The free-running bevel gear in a robot finger's differential turns on a plain steel pin and needs a bearing in its bore. Distances run along the pin from the centre of the differential.

- Gear: hardened steel, bore 4 mm, from 4.3 to 8.0.
- Pin: 3 mm.
- Inward, a fixed bronze face lies at 4.0. Outward, a steel arm lies at 8.01 and takes the gear's thrust.
- The gear must not drift inward, or its teeth bind.
- The teeth load the gear radially with 255 N at the peak, if it shares the load evenly with the gear opposite. It rocks 20° each way, while the pin turns as far the other way.
- Greased at assembly, for use in a dry room; 100 a year.

Only half a millimetre of wall is left between pin and gear, so this is a thin bronze sleeve. A press fit would squeeze a wall that thin and close its reamed bore. I leave the body at 3.97 mm in the 4 mm hole and bond it in.

The body fills the gear's full 3.7 mm and ends flush with its back at 8.0, so the arm still takes the thrust on the gear. In front, a collar 4.4 mm across and 0.27 mm long reaches to 4.03. It closes the gap to the fixed face down to 0.03 mm, and that is what keeps the gear from drifting into mesh.

With a bore of 3.03 over a length of 3.97 mm, the peak pressure is 255 / (3.03 × 3.97) = 21 MPa. Phosphor bronze bears that while rocking slowly. The whole bush comes off the bar in one chucking.

The part in CadQuery (millimetres):

```python
"""Idler bush."""

import cadquery as cq

BOND_GAP = 0.03
FLOAT = 0.03
MITRE_FRONT = 4.3
MITRE_BACK = 8
PIN_D = 3
PIN_BORE = PIN_D + FLOAT
COLLAR_END = 4
BUSH_D = 4
COLLAR_D = 4.4

result = (
    cq.Workplane("XY", origin=(0, 0, COLLAR_END + FLOAT))
    .circle(COLLAR_D / 2)
    .circle(PIN_BORE / 2)
    .extrude(MITRE_FRONT - COLLAR_END - FLOAT)
    .union(
        cq.Workplane("XY", origin=(0, 0, MITRE_FRONT))
        .circle((BUSH_D - BOND_GAP) / 2)
        .circle(PIN_BORE / 2)
        .extrude(MITRE_BACK - MITRE_FRONT)
    )
)
```
